The feedback socket of a servo motor needs a mount on the encoder cover, one that lets socket and leads be made up on the bench and then keeps the socket from turning when a plug is screwed on.

Sizes are from the socket's axis, which is also the centre of a flat pad of 42 x 44 on the cover. The pad has a 28 hole and four M3 threads, at 17 to both sides lengthwise, and crosswise at -16 and +10. A 1 mm gasket lies between.

The socket has an M20 x 1.5 tail, 9 long, with a flat 9 from the axis on the + side. Its collar, 25 across, holds an O-ring that seals on your face. A nut 3 thick and 26.4 across the corners goes on from inside. The M3 screws are 10 long, on sealing washers. Splash, IP65, 3,000 a year.

It can be a flat plate, laser cut from 5052 aluminium and painted except where it seals. It fills the pad, 42 x 44 with corners of 2, so it backs the gasket right to the edge.

The hole does the work. It is 20.4 across with a flat at 9.2, so the tail drops in with 0.2 of play and its flat stops it from turning. No pin or second part is needed. The nut clamps from behind and passes the cover's 28 hole, so the socket, wired on the bench, goes in with its plate.

I make the plate 4 thick. With the 3 mm nut that uses 7 of the tail's 9. The 10 mm screws lose 1 to the washer, 4 to the plate and 0.8 to the squeezed gasket, which leaves about 4 in the cover's threads.

CAD program (CadQuery, mm):

```python
"""Socket holder. Its hole has a flat, which keeps the feedback socket from turning"""

import math
import cadquery as cq

CLEAR = {3: 3.4, 4: 4.5, 5: 5.5, 6: 6.6}
PAD_WIDE = 42
PAD_LONG = 44
HOLDER_THICK, HOLDER_R = 4, 2
HOLDER_SCREWS = [(u, v) for u in (-16, 10) for v in (-17, 17)]  # one pair stands in, clear of the cover screw
FEEDBACK_THREAD = 20
TAIL_FLAT = 9
TAIL_PLAY = 0.2


def holder_plate(thickness, hole):
    return (
        cq.Workplane("XY")
        .rect(PAD_WIDE, PAD_LONG)
        .extrude(thickness)
        .edges("|Z")
        .fillet(HOLDER_R)
        .cut(hole.extrude(thickness))
        .faces(">Z")
        .workplane(origin=(0, 0, thickness))
        .pushPoints(HOLDER_SCREWS)
        .hole(CLEAR[3])
    )


hole_r = FEEDBACK_THREAD / 2 + TAIL_PLAY
flat_x = TAIL_FLAT + TAIL_PLAY
flat_y = math.sqrt(hole_r**2 - flat_x**2)

hole = (
    cq.Workplane("XY")
    .moveTo(flat_x, -flat_y)
    .lineTo(flat_x, flat_y)
    .threePointArc((-hole_r, 0), (flat_x, -flat_y))
    .close()
)

result = holder_plate(HOLDER_THICK, hole)
```
